A delivery robot follows a magnetic floor strip and reads 125 kHz tags, and this part carries both sensors in a 144 mm wide open bay at the front of its 4 mm steel base plate. Measure from the bay's rear edge and the centreline. The base offers two M4 threads 12 mm behind the edge, 72 mm apart. The tag reader needs two M4 threads 56 mm ahead, 80 mm apart. The guide sensor's bracket has a foot 60 mm wide, with M4 threads 111 mm ahead, 32 mm apart; its upright begins 128 mm ahead, and the guide sensor hangs on the upright's front, from 131 mm ahead, down to 2 mm below the base's top face. All that the part carries weighs about 0.3 kg, most of it at the front. The guide sensor hangs 22 mm above the floor and must stay above 20 mm. Caster wheels sweep circles of 45 mm radius, centred 97 mm ahead and 96 mm to each side. Steel near the reader would weaken its field. 200 a year are needed.

The reader must stand clear of steel, so the part is a plastic tongue that reaches out into the bay. I take 6 mm ABS sheet, cut and drilled on a CNC router, which needs no mould at 200 a year. A laser would melt and char the edges of ABS and give off hydrogen cyanide.

It is 154 mm long, and its front end lies 130 mm ahead of the bay's edge. With 2.4 N at the tip and 100 mm of width, it sags 2.4 × 131³ / (3 × 2,200 × 1,800) = 0.5 mm. That load never lifts, and over the years ABS creeps as if it had half its stiffness, which makes 0.9 mm. The guide sensor has 2 mm to spare.

The plate is 100 mm wide at the reader and narrows to 64 mm at the front. At full width it would clear the casters' circles by only 1 mm; as drawn it clears them by 9 mm. Two 5 mm holes take the screws into the base. Four 5 mm holes take heat-set M4 inserts, because threads cut in ABS would wear when sensors are changed.

The model, in build123d:

```python
"""Sensor plate. Plastic: it holds the card reader 30 mm clear of the steel bottom plate.

The origin lies on the floor, midway between the drive wheels, and ahead is -y: the bay's rear edge is at y = -84.
The plate lies on top of the base, from z = 24 up.
"""

from collections import namedtuple
from build123d import *

Deck = namedtuple("Deck", "z t r")
BOTTOM, MIDDLE, TOP = Deck(20, 4, 228), Deck(150, 3, 226), Deck(385, 3, 204)
SHELL_HOLE = 5
EAR = (10, 2)
READER = (50, 70, 20)
READER_Y = -140
GUIDE_Y = -215
SENSOR_PLATE_T, SENSOR_PLATE, SENSOR_PLATE_SCREWS = 6, [(50, -60), (50, -152), (32, -182), (32, GUIDE_Y + 1)], (72, -72)
GUIDE_FOOT_SCREWS = (32, -195)
UP = (0, 0, 1)
LEFT, RIGHT = SIDES = (1, -1)
INSERT_D = 5
Bore = namedtuple("Bore", "mouth d depth how sink", defaults=("drill", 0))  # how: drill, tap, ream or slot


def facing(point, out=UP):
    out = Vector(out).normalized()
    return Plane(point, x_dir=(1, 0, 0) if abs(out.Z) > 0.999 else Vector(UP).cross(out), z_dir=out)


def grid(dx, dy, x=0, y=0):
    return sorted({(x + i * dx / 2, y + k * dy / 2) for i in SIDES for k in SIDES})


def level(z, points, out=UP):
    return [facing((x, y, z), out) for x, y in points]


def drills(holes):
    """What a list of holes takes out of a piece."""
    cutters = []
    for mouth, d, depth, _, sink in holes:
        rim = [(sink / 2, 3), (sink / 2, 0), (d / 2, (d - sink) / 2)] if sink else [(d / 2, 3)]
        section = Face(Wire.make_polygon([(r, 0, z) for r, z in [(0, 3), *rim, (d / 2, -depth), (0, -depth)]]))
        cutters.append(Solid.revolve(section, 360, Axis.Z).moved(mouth.location))
    return cutters


BOTTOM_FACE, MIDDLE_FACE, TOP_FACE = (deck.z + deck.t for deck in (BOTTOM, MIDDLE, TOP))
SENSOR_FACE = BOTTOM_FACE + SENSOR_PLATE_T
SENSOR_PLATE_HOLES = grid(SENSOR_PLATE_SCREWS[0], 0, 0, SENSOR_PLATE_SCREWS[1])
READER_HOLES = grid(READER[1] + EAR[0], 0, 0, READER_Y)
GUIDE_FOOT_HOLES = grid(GUIDE_FOOT_SCREWS[0], 0, 0, GUIDE_FOOT_SCREWS[1])
SENSOR_PLATE_INSERTS = [Bore(p, INSERT_D, SENSOR_PLATE_T) for p in level(SENSOR_FACE, GUIDE_FOOT_HOLES + READER_HOLES)]

with BuildPart() as plate:
    with BuildSketch(Plane.XY.offset(BOTTOM_FACE)) as outline:
        Polygon(*SENSOR_PLATE[::-1], *[(-x, y) for x, y in SENSOR_PLATE], align=None)
        fillet(outline.vertices(), 6)
        with Locations(*SENSOR_PLATE_HOLES):
            Circle(SHELL_HOLE / 2, mode=Mode.SUBTRACT)
    extrude(amount=SENSOR_PLATE_T, dir=UP)
    add(drills(SENSOR_PLATE_INSERTS), mode=Mode.SUBTRACT)

result = plate.part
```
